This slide pushes both tools out of a hand mixer and also carries its speed switch. Datum: nose face midway between the spindles; x rearward, y across, z up.

- Tools: tips at (0, ±19.5, 52); push them down at least 6 mm.
- Gear plate: 4.05 mm guide bores there, in tubes that end at z = 67. Return springs, 8.6 outside, press up at z = 74. Travel 7 mm.
- Housing deck: underside z = 117.5, with a notch 4.5 wide out to y = 7.2, as upper guide and stop.
- Speed lever: turns at z = 121.5 about y on a 6 mm bore, held by a 2.9 mm tapping screw; seven settings at 10 degrees, the first 36 degrees forward of straight down. Its sprung 3 mm ball runs at about 31 mm radius. The ends of its drum stop on this slide's side edges, which lie 8 degrees beyond the first and last settings.
- Six contacts, 0.8 x 2.8 mm strip, at 27 mm radius, the first 11 degrees past off; tags and leads go through to the back.

The thumb presses with up to 60 N. Contacts carry 120 V and 2.1 A. 300,000 a year.

Live contacts, soldering heat and a sliding load on one part point to flame-retardant PBT-GF30, injection moulded.

An upright plate 2.2 mm thick carries the switch. The contacts' tags alternate inward and outward, which leaves space for soldering. At off the wiper rests on a plastic pad beyond an air slot, so dust from the contacts cannot build a track to it. The ball runs in seven V-notches that meet in crests, so it cannot rest between speeds. Small holes lace the leads, so that the solder joints do not flex.

Below, a cross yoke ends in two 3.8 mm prongs. They start 0.8 mm above the tools and push them 6.2 mm. With 30 N on each, the yoke's arm sees about 13 MPa where it is 5 mm deep and 2.8 mm thick, which is low for this material. The neck above it, 6 x 2.2 mm and 2.1 mm off the line of the thumb's load, sees more: 60 x 2.1 / 4.84 + 60 / 13.2 = about 31 MPa, which the material also bears.

A 4.2 mm rib slides in the deck's notch, and a block on it stops the slide at the top. The yoke itself stops on the tubes.

CAD program (FreeCAD, mm):

```python
"""Ejector. The origin is on the speed lever's pivot, at the brief's (0, 0, 121.5); x is rearward, y up, and z points to the brief's -y."""

import math
import FreeCAD as App
import Part
from FreeCAD import Vector

DRAFT = 1
SPACING = 39  # of the spindles
TOP_DECK = 117.5
PILOT = 2.3
PIVOT_Z = 121.5
OFF, STEP, SPEEDS, SECTOR_MARGIN = -36, 10, 6, 8  # angle of the wiper's arm from plumb
BOARD_FACE = -1
BOARD_BACK = -3.2
HEAD_R = 6.5
PIVOT_D = 5.8
CONTACT_R, CONTACT_LAG, CONTACT_W, CONTACT_T = 27, 1, 2.8, 0.8  # the lag widens the air gap at off
CONTACT_LEG = 3
CONTACT_BEND = 0.8
NOTCH_R = 33
CREST_R = 31.4
RAIL_R = 34.6
RAIL_TOP = 6.2
LEAD_EYES = [(x, y) for x in (-5, 3.5, 10) for y in (-37, -39.8)]  # the tap leads are laced through these
YOKE_Z = 74
YOKE_TOP = 80
PRONG_D = 3.8
TIP_Z = 52


def turn(degrees):
    return App.Placement(Vector(0, 0, 0), App.Rotation(Vector(0, 0, 1), degrees))


ON_BOARD = App.Placement(Vector(CONTACT_R, 0, BOARD_FACE), App.Rotation())
CONTACTS = [turn(OFF - 90 + k * STEP + CONTACT_LAG) * ON_BOARD * turn(180 * (k - 1)) for k in range(1, SPEEDS + 1)]  # tags in two rows
SPINDLES = [(0, -SPACING / 2), (0, SPACING / 2)]


def sin(degrees):
    return math.sin(math.radians(degrees))


def cos(degrees):
    return math.cos(math.radians(degrees))


def placed(shape, placement):
    shape = shape.copy()
    shape.Placement = placement * shape.Placement
    return shape


def rib(x, y, h):
    """A drafted block, x by y on z = 0; it hangs down if h is negative."""
    inset = 2 * abs(h) * math.tan(math.radians(DRAFT))
    sections = []
    for z, d in ((0, 0), (h, inset)):
        a, b = (x - d) / 2, (y - d) / 2
        sections.append(Part.makePolygon([Vector(-a, -b, z), Vector(a, -b, z), Vector(a, b, z), Vector(-a, b, z), Vector(-a, -b, z)]))
    return Part.makeLoft(sections, True, True)


def on_arm(r, angle, z=BOARD_FACE):
    return Vector(r * sin(angle), -r * cos(angle), z)


neck, deck = YOKE_TOP - PIVOT_Z, TOP_DECK - PIVOT_Z
start, end = OFF - SECTOR_MARGIN, OFF + SPEEDS * STEP + SECTOR_MARGIN

# greased notches for the detent ball
rail_h = RAIL_TOP - BOARD_FACE
rail_inset = rail_h * math.tan(math.radians(0.6))
teeth = [on_arm(NOTCH_R if k % 2 == 0 else CREST_R, OFF + k * STEP / 2) for k in range(-1, 2 * SPEEDS + 2)]
back = Part.Arc(teeth[-1], Vector(0, CREST_R, BOARD_FACE), teeth[0]).toShape()
notches = Part.Wire(Part.makePolygon(teeth).Edges + [back])
notches_top = notches.makeOffset2D(rail_inset, join=2).Wires[0]
notches_top.translate(Vector(0, 0, rail_h))

# the wedge leans outward, which drafts both ends of the rail
apex = on_arm(0, 0)
wedge = Part.Face(Part.makePolygon([apex, on_arm(50, start), on_arm(50, end), apex])).extrude(
    on_arm(rail_inset / sin((end - start) / 2), (start + end) / 2, rail_h)
)
rail = (
    Part.makeCone(RAIL_R, RAIL_R - rail_inset, rail_h, Vector(0, 0, BOARD_FACE))
    .common(wedge)
    .cut(Part.makeLoft([notches, notches_top], True, True))
)

thickness = BOARD_FACE - BOARD_BACK
board = Part.makeCylinder(RAIL_R, thickness, Vector(0, 0, BOARD_BACK), Vector(0, 0, 1), end - start)
board.rotate(Vector(0, 0, 0), Vector(0, 0, 1), start - 90)
outline = [(-9, -28), (-7.5, neck), (-3, neck), (-3, neck - 5), (3, neck - 5), (3, neck), (12.5, neck), (14, -28)]
stem = Part.Face(Part.makePolygon([Vector(x, y, BOARD_BACK) for x, y in outline + outline[:1]])).extrude(Vector(0, 0, thickness))
guide = rib(4.2, 12, -3.8)  # slides in the upper shell's guide
guide.translate(Vector(0, deck + 2.7, BOARD_BACK))
ejector = board.multiFuse([
    Part.makeCylinder(HEAD_R, thickness, Vector(0, 0, BOARD_BACK)),
    stem,
    rail,
    Part.makeCylinder(PIVOT_D / 2, 2.1, Vector(0, 0, BOARD_FACE)),
    guide,
    Part.makeBox(3.8, 3, 2.5, Vector(-1.9, deck - 3, BOARD_BACK - 3.8 - 2.5)),  # upper stop
]).cut(Part.makeCylinder(PILOT / 2, 7.6, Vector(0, 0, 2), Vector(0, 0, -1)))

bend = CONTACT_T / 2 + CONTACT_BEND
slot_t, slot_w = CONTACT_T + 0.2, CONTACT_W + 0.1
slot = Part.makeBox(slot_t, slot_w, 6, Vector(CONTACT_LEG - slot_t / 2, -slot_w / 2, -3)).fuse(
    Part.makeBox(bend, slot_w, 2 * CONTACT_BEND, Vector(CONTACT_LEG - bend, -slot_w / 2, -CONTACT_BEND))  # room for the bend
)
for contact in CONTACTS:
    ejector = ejector.cut(placed(slot, contact))

# at off the wiper rests on a pad, beyond an air slot
rest = turn(OFF - 90) * ON_BOARD
pad = Part.makeBox(4, 4.2, CONTACT_T, Vector(-2, -2.1, 0))
air = Part.makeBox(5.6, 1.2, 6, Vector(-3.5, 2.1, -3))
ejector = ejector.fuse(placed(pad, rest)).cut(placed(air, rest))
for x, y in LEAD_EYES:
    ejector = ejector.cut(Part.makeCylinder(0.75, 6, Vector(x, y, BOARD_FACE - 3)))

half = [(3, YOKE_Z - 6), (14.5, YOKE_Z), (SPACING / 2, YOKE_Z), (SPACING / 2, YOKE_TOP - 1.5), (7, YOKE_TOP - 0.3)]
outline = half + [(-y, z) for y, z in reversed(half)]
yoke = Part.Face(Part.makePolygon([Vector(-1.4, y, z) for y, z in outline + outline[:1]])).extrude(Vector(2.8, 0, 0))
for x, y in SPINDLES:
    seat = Part.makeCylinder(4.6, 2, Vector(x, y, YOKE_Z))  # spring seats
    prong = Part.makeCylinder(PRONG_D / 2, YOKE_Z - TIP_Z - 0.8, Vector(x, y, TIP_Z + 0.8))
    prong = prong.makeChamfer(0.5, [e for e in prong.Edges if e.BoundBox.ZMax < TIP_Z + 1])
    yoke = yoke.fuse(seat).fuse(prong)
yoke.translate(Vector(0, 0, -PIVOT_Z))
yoke.rotate(Vector(0, 0, 0), Vector(1, 0, 0), -90)
ejector = ejector.fuse(yoke).removeSplitter()

result = ejector
Part.show(result)
```
